In a robot arm's joint this part carries torque, up to 330 Nm, from a gear's thin steel cup to the output flange. Heights start at the floor of the flange's 100 mm recess, where ten M6 cap screws on a 76 mm circle and two opposite 6 mm dowels on the same circle meet it. The gear's 52 mm boss sits at height 10, with eight M8 x 12 screws on 40 mm through its 3.2 mm thickness, and its 82 mm cup begins at 12.2; a bearing ring of 100 mm bore lies between heights 13 and 21, with the flange's shoulder under it, which is faced to suit the ring's measured width so that this part and the ring seat together, and must be held down from above; a 16 mm cable tube is pressed through the middle. The joint is greased, and 100 are needed a year.

The M8 screws have 12 − 3.2 = 8.8 mm of thread left, which is enough in steel and short in aluminium, so I turn the hub from C45.

It becomes a shallow cup round the gear. Its outside is 99.98 mm and fits both recess and bearing. A lip of 103.5 mm, 2 mm high, holds the bearing's ring down. The 90 mm bore clears the gear's cup by 4 mm all round and leaves a 5 mm wall. A recess 1 mm deep centres the boss.

The M6 heads must not touch the gear's cup above them, so they sink 6.2 mm into the 11 mm floor and end below its face.

The two dowels can bear the peak alone: 330 Nm / 76 mm = 4.3 kN each, or 154 MPa of shear. Their holes have 0.03 mm of play and must lie true to the outside, so the mill is set on that diameter.

The part in build123d (millimetres):

```python
"""Large output hub."""

import math
from dataclasses import dataclass
from build123d import *

LEAD_IN = 0.5
PILOT = 0.02  # off the spigots that centre a strain wave gear: H6/g5
DOWEL_PLAY = 0.03  # in the hole that slips over a dowel
CLEAR = {2: 2.4, 2.5: 2.9, 3: 3.4, 4: 4.5, 5: 5.5, 6: 6.6, 8: 9, 10: 11}
CAP_HEAD = {2: (3.8, 1.5), 2.5: (4.5, 2), 3: (5.5, 2.5), 4: (7, 3), 5: (8.5, 4), 6: (10, 5), 8: (13, 6), 10: (16, 8)}  # ISO 4762: across, key


@dataclass(frozen=True)
class Size:
    """One size of joint module. z runs from the output face toward the lid; the branch points along +x."""

    name: str
    d: float
    wall: float
    height: float  # output face to the branch's axis
    branch: float  # own axis to the branch's face
    seam: float  # the housing begins here
    rim: float  # the slanted rim crosses the axis here
    top: float
    lid_crown: float
    lid_screws: tuple
    seam_screws: tuple  # thread, length, count, circle
    output_screws: tuple  # hub to flange
    boss_screws: tuple  # flexspline to hub
    race_screws: tuple  # carrier to clamp ring
    gear_screws: tuple  # web and circular spline to carrier
    motor_screws: tuple
    flange_t: float
    pilot_d: float
    pilot_h: float
    collar_t: float  # the tapped ring inside the branch
    end_ring_t: float
    cuff_screw_len: int
    gear: int  # catalogue size of the cup-type strain wave component set; the next six sizes and both its rings of screws are the catalogue's
    gear_d: float
    gear_len: float
    spline_h: float
    spline_pilot: tuple  # across, long
    flex_d: float
    boss: tuple  # the flexspline's: across, thick, bore
    cup_room: float  # the output hub's bore round the flexspline
    hub_t: float
    race_bore: float  # the slim crossed-roller bearing, which lies round the cup
    race_z: float
    carrier_d: float
    web_t: float
    web_bore: float
    motor_d: float  # the flanges of bearing plate and bell
    plate_t: float
    bell_t: float
    bell_d: float
    stator_d: float
    stator_bore: float
    stator_len: float
    torque: float  # the motor's rated N m
    bearing: str
    journal: float
    bearing_d: float
    bearing_w: float
    inner_ring_d: float
    tube_d: float
    tube_bore: float
    star_r: float
    star_arms: int
    lining_d: float  # the friction washers on both faces of the star
    spring_d: float  # the disc spring that presses them
    tail_d: float  # the fine thread under the brake nut
    shaft_seal: tuple  # outside, width
    tube_seal_d: float
    disc_d: float
    post_r: float
    board_r: float
    play: float  # off the pilots
    amps: int  # peak in a phase
    blade: float  # DIN 46244 tabs in the motor's plug
    plug_amps: int  # of the supply plugs
    lead_d: float

    race_d = property(lambda s: s.race_bore + 2 * RACE_W)
    race_top = property(lambda s: s.race_z + RACE_W)
    clamp_z = property(lambda s: s.seam - 1)
    ledge_z = property(lambda s: s.clamp_z + s.race_screws[1])
    hub_floor = property(lambda s: s.hub_t + BOSS_RECESS)
    flange_boss = property(lambda s: 2 * s.output_screws[0])
    flange_bore = property(lambda s: s.output_screws[3] - s.flange_boss - 2)
    web_z = property(lambda s: s.hub_t + s.gear_len)
    spline_z = property(lambda s: s.web_z - s.spline_h)
    carrier_t = property(lambda s: 2 * s.gear_screws[0] + 1)
    plate_z = property(lambda s: s.web_z + s.web_t)
    bell_z = property(lambda s: s.plate_z + s.plate_t)
    stator_z = property(lambda s: s.bell_z + SPIGOT + 1)
    front_z = property(lambda s: s.plate_z - SPIGOT + LIP)
    rear_z = property(lambda s: s.stator_z + s.stator_len + LIP)
    bell_top = property(lambda s: s.rear_z + ROOF_T)
    wave_z = property(lambda s: s.spline_z - 2)
    board_z = property(lambda s: s.bell_top + LONG_POST)
    nose_d = property(lambda s: s.journal - 2)
    seat_d = property(lambda s: s.journal + 3)
    disc_bore = property(lambda s: s.tail_d - 2)
    seal_z = property(lambda s: s.front_z - WAVE_SPRING_H - s.shaft_seal[1])
    lead_r = property(lambda s: (s.stator_d + s.stator_bore) / 4)


LARGE = Size("Large", d=150, wall=5, height=89.3, branch=86.7, seam=10, rim=145, top=176, lid_crown=7, lid_screws=(30, 90, 150, 210, 270, 330),
             seam_screws=(5, 12, 12, 132), output_screws=(6, 16, 10, 76), boss_screws=(8, 12, 8, 40), race_screws=(4, 16, 12, 125), gear_screws=(5, 25, 16, 100), motor_screws=(4, 16, 8, 103),
             flange_t=4, pilot_d=118, pilot_h=5, collar_t=15, end_ring_t=14, cuff_screw_len=12,
             gear=32, gear_d=110, gear_len=42, spline_h=14, spline_pilot=(90, 3), flex_d=82, boss=(52, 3.2, 26),
             cup_room=90, hub_t=10, race_bore=100, race_z=13, carrier_d=134, web_t=8, web_bore=84, motor_d=112, plate_t=4, bell_t=5,
             bell_d=93, stator_d=85, stator_bore=52, stator_len=48, torque=3.2, bearing="6805", journal=25, bearing_d=37, bearing_w=7, inner_ring_d=28.8,
             tube_d=16, tube_bore=13, star_r=31, star_arms=4, lining_d=38, spring_d=34, tail_d=22, shaft_seal=(32, 4), tube_seal_d=22,
             disc_d=52, post_r=35, board_r=52, play=0.12, amps=24, blade=6.3, plug_amps=26, lead_d=2.5)
SPIGOT = 3
LIP = 1.5
ROOF_T = 8.5
RACE_W = 8
INNER_SHOULDER = 3.5
HUB_LIP = 2
BOSS_RECESS = 1
HEAD_ROOM = (0.5, 0.2)
WAVE_SPRING_H = 1
LONG_POST = 18
DOWN = (Align.CENTER, Align.CENTER, Align.MAX)
CUT = Mode.SUBTRACT
EDGE = -LEAD_IN  # as a corner of an outline: a lead-in chamfer
FINE = -0.3


def ring_of(screws, z=0):
    """The places of a ring of screws, half a step off the x axis."""
    count, circle = screws[2:]
    return [Rot(0, 0, (k + 0.5) * 360 / count) * Pos(circle / 2, 0, z) for k in range(count)]


def dowels_of(screws, z=0, count=1):
    """The places of dowels on a ring of screws, between two screws."""
    return [Rot(0, 0, k * 360 / count) * Pos(screws[3] / 2, 0, z) for k in range(count)]


def outline(points):
    """A face from its corners. A third number rounds the corner, or chamfers it if it is negative."""
    runs = []
    for before, here, after in zip([points[-1], *points[:-1]], points, [*points[1:], points[0]]):
        p, size = Vector(*here[:2]), here[2] if len(here) > 2 else 0
        a, b = (Vector(*before[:2]) - p).normalized(), (Vector(*after[:2]) - p).normalized()
        half = math.radians(a.get_angle(b)) / 2
        back = size / math.tan(half) if size > 0 else -size
        middle = [p + (a + b).normalized() * (size / math.sin(half) - size)] if size > 0 else []
        runs.append([p + a * back, *middle, p + b * back] if size else [p])
    edges = []
    for run, following in zip(runs, [*runs[1:], runs[0]]):
        if len(run) > 1:
            edges.append(Edge.make_three_point_arc(*run) if len(run) == 3 else Edge.make_line(*run))
        if (following[0] - run[-1]).length > 1e-6:
            edges.append(Edge.make_line(run[-1], following[0]))
    face = Face(Wire(edges))
    return face if face.normal_at().Z > 0 else -face


def half_section(*points):
    """The sketch of a turned piece from (diameter, z) corners."""
    return Plane.XZ * outline([(p[0] / 2, *p[1:]) for p in points])


def drill(places, d, depth):
    with Locations(*places):
        Cylinder(d / 2, depth, align=DOWN, mode=CUT)


def head_seat(d):
    """The counterbore of a cap screw: across, deep."""
    return CAP_HEAD[d][0] + HEAD_ROOM[0], d + HEAD_ROOM[1]


def counterbore(places, d, depth):
    drill(places, CLEAR[d], depth)
    drill(places, *head_seat(d))


def output_hub_blank(s):
    """A steel cup round the flexspline, whose boss it centres; its lip holds the crossed-roller bearing's inner ring."""
    seat, lip, top = s.race_bore - PILOT, s.race_bore + INNER_SHOULDER, s.race_top + HUB_LIP
    with BuildPart() as blank:
        revolve(half_section((s.tube_d, 0, FINE), (seat, 0, EDGE), (seat, s.race_top), (lip, s.race_top), (lip, top), (s.cup_room, top, EDGE), (s.cup_room, s.hub_floor),
                             (s.boss[0], s.hub_floor), (s.boss[0], s.hub_t), (s.tube_d, s.hub_t)), Axis.Z)
    return blank.part


s = LARGE

blank = output_hub_blank(s)
with BuildPart() as part:
    add(blank)
    counterbore(ring_of(s.output_screws, s.hub_floor), s.output_screws[0], s.hub_floor)
    drill(dowels_of(s.output_screws, s.hub_floor, 2), s.output_screws[0] + DOWEL_PLAY, s.hub_floor)
    drill(ring_of(s.boss_screws, s.hub_t), s.boss_screws[0], s.hub_t)

result = part.part
```
